Thin front and back covers close round a robot's leaning steel column and need a firm hold at the waist. In mm from the midplane, with y rearward and z up from the counter, the column's rear face passes y −14.3 at z 161 and leans forward 13° as it rises. It has two M4 threads at x ±30. At z 162 each side takes two M4 cover screws from outside, at x about ±111: the front cover's at y −38.4 and the back cover's at y −12.4. The covers are 2.5 mm thick and curved. The part carries only their share of about 1 kg and the push of a hand, and the covers come off for service. Sixty are needed a year.

The load is small, but the rib must meet a leaning plane in the middle and a curved cover at each end. Sintered PA12 gives both without tooling, which suits 60 a year.

A bar 14 mm high and 10 mm thick lies flat on the column's rear face, held by two screws 60 mm apart. Its ends grow into blocks 18 mm high and 48 mm deep, trimmed to the inside of the covers so that the thin sheet is backed all round its screws. Each block holds one screw of either cover, so one cover can come off while the other stays. Screws that are undone for service would wear a thread in nylon, so the four 5 mm holes take melted-in M4 inserts.

The model, in build123d:

```python
"""Waist rib."""

import math
from functools import cache
from build123d import *

CLEAR = {2: 2.4, 2.5: 2.9, 3: 3.4, 4: 4.5, 6: 6.6, 8: 9, 12: 13.5}
BASE_T = 10
COLUMN = (100, 60)
COLUMN_LEAN = 13
COLUMN_Y = -12
END_PLATE_T = 8
COVER_WALL = 2.5
CHEST = ((120, -80, 54, 111, 3.3, 3.3), (155, -91, 48, 111, 3.3, 3.3), (195, -116, 42, 119, 2.9, 3), (242, -159, 31, 135, 2.6, 2.7), (298, -198, 15, 146, 2.4, 2.5),
         (350, -213, -3, 140, 2.5, 2.5), (400, -209, -22, 127, 2.6, 2.6), (440, -197, -48, 109, 2.6, 2.5), (469, -181, -82, 80, 2.4, 2.3), (483, -160, -126, 30, 2, 2))
SIDE_SEAM = ((-2, 113), (-113, 345), (-155, 355), (-160, 408))  # (y, z) along the chest's widest line
CHEST_RIBS, RIB_H, RIB_T, RIB_SCREWS, SHELL_SCREWS = ((162, 1), (288, -1), (217, -1)), 14, 10, 60, 26  # height, and the column's back or front
SCREW_DROOP = {CHEST_RIBS[2][0]: 19}


def section(y0, z0, y1, z1, half, n0, n1):
    """Points on the +x half of a superellipse from (y1, z1) to (y0, z0). n is 2 for an ellipse, and more for a fuller end."""
    middle, across, points = Vector(0, y0 + y1, z0 + z1) / 2, Vector(0, y1 - y0, z1 - z0) / 2, []
    for k in range(25):
        c, s = math.cos(k * math.pi / 24), abs(math.sin(k * math.pi / 24))
        n = n1 if c > 0 else n0
        points.append(middle + (Vector(half * s, 0, 0) + across * c) / (abs(c) ** n + s ** n) ** (1 / n))
    return points


def faired(rows, steps=3):
    """More rows, on cubic splines through the given ones."""
    rows = [(*r, 2, 2)[:7] for r in rows]
    last, out = len(rows) - 1, []
    slopes = [[b - a for a, b in zip(rows[max(k - 1, 0)], rows[max(k, 1)])] for k in range(last + 1)]
    for k in list(range(1, last)) * 20:
        slopes[k] = [(3 * (b - a) - p - q) / 4 for a, b, p, q in zip(rows[k - 1], rows[k + 1], slopes[k - 1], slopes[k + 1])]
    for i in range(last * steps + 1):
        k = min(i // steps, last - 1)
        t = i / steps - k
        out.append([a + t * t * (3 - 2 * t) * (b - a) + t * (1 - t) * (p * (1 - t) - q * t) for a, b, p, q in zip(rows[k], rows[k + 1], slopes[k], slopes[k + 1])])
    return out


def inset(rows, wall):
    """The rows moved inward by a wall; the first and last stay in their planes."""
    out = []
    for k, row in enumerate(rows):
        a, b = rows[max(k - 1, 0)], rows[min(k + 1, len(rows) - 1)]
        ends = []
        for i, way in ((0, 1), (2, -1)):
            normal = Vector(b[i + 1] - a[i + 1], a[i] - b[i]) if 0 < k < len(rows) - 1 else Vector(row[2] - row[0], row[3] - row[1])
            point = Vector(row[i], row[i + 1]) + normal.normalized() * way * wall
            ends += [point.X, point.Y]
        run, moved = (Vector(q[0] + q[2] - p[0] - p[2], q[1] + q[3] - p[1] - p[3]) / 2 for p, q in ((a, b), (row, ends)))
        flare = (b[4] - a[4]) / run.length
        out.append((*ends, row[4] - wall * min(math.hypot(1, flare), 3) + flare * moved.dot(run.normalized()), *row[5:]))
    return out


@cache
def skin(rows, wall=0):
    """The smooth solid through the rows; with a wall, the room inside it."""
    side = Face.make_surface_from_array_of_points([section(*r) for r in inset(faired(rows), wall)], tol=0.03, min_deg=3, max_deg=3)
    caps = [Face(Wire([e, e.mirror(Plane.YZ)])) for e in side.edges() if e.center().X > 1]
    return Solid(Shell([side, side.mirror(Plane.YZ), *caps])).fix()


def level(rows):
    return tuple((front, z, back, z, *rest) for z, front, back, *rest in rows)


def rod(d, z0, z1, on=Plane.XY):
    return Solid.make_cylinder(d / 2, z1 - z0, on.offset(z0))


def cut(*solids):
    add(list(solids), mode=Mode.SUBTRACT)


def drilled(d, depth):
    """A hole down from each current location."""
    cut(rod(d, -depth, 0))


def column_plane():
    return Plane((0, COLUMN_Y, BASE_T + END_PLATE_T)).rotated((COLUMN_LEAN, 0, 0))


def seam_y(z):
    (y0, z0), (y1, z1) = SIDE_SEAM[:2]
    return y0 + (z - z0) * (y1 - y0) / (z1 - z0)


@cache
def shell_screws(z, back):
    """The seats of the two screws that hold a chest shell on a rib."""
    y = seam_y(z) + SHELL_SCREWS * (back - 0.5)
    x = max(p.X for p, _ in skin(level(CHEST)).find_intersection_points(Axis((0, y, z), (1, 0, 0))))
    return [Pos(hand * round(x - 0.6, 1), y, z) * Rot(0, (90 + SCREW_DROOP.get(z, 0)) * hand, 0) for hand in (-1, 1)]


def rib_screws(z, face):
    """On the column, in its own frame."""
    lean = math.radians(COLUMN_LEAN)
    along = round((z - BASE_T - END_PLATE_T - face * (COLUMN[1] + RIB_T) / 2 * math.sin(lean)) / math.cos(lean))
    return [Pos(hand * RIB_SCREWS / 2, face * COLUMN[1] / 2, along) * Rot(-90 * face, 0, 0) for hand in (-1, 1)]


def make_chest_rib(z, face):
    seats = [column_plane().location * at for at in rib_screws(z, face)]
    half, reach = shell_screws(z, True)[1].position.X, SHELL_SCREWS / 2 + 11
    front, back = min(seam_y(z) - reach, seats[0].position.Y - RIB_T), seam_y(z) + reach
    with BuildPart() as rib:
        with BuildSketch(Plane(Pos(RIB_SCREWS / 2, 0, 0) * seats[0])):
            Rectangle(2 * half - 16, RIB_H)
        extrude(amount=RIB_T)
        with Locations((0, (front + back) / 2, z)), GridLocations(2 * half - 14, 0, 2, 1):
            Box(26, back - front, RIB_H + 4)
        add(skin(level(CHEST), COVER_WALL), mode=Mode.INTERSECT)
        with Locations(seats):
            cut(rod(CLEAR[4], 0, RIB_T))
        with Locations(shell_screws(z, False) + shell_screws(z, True)):
            drilled(5, 13)
    return rib.part


result = make_chest_rib(*CHEST_RIBS[0])
```
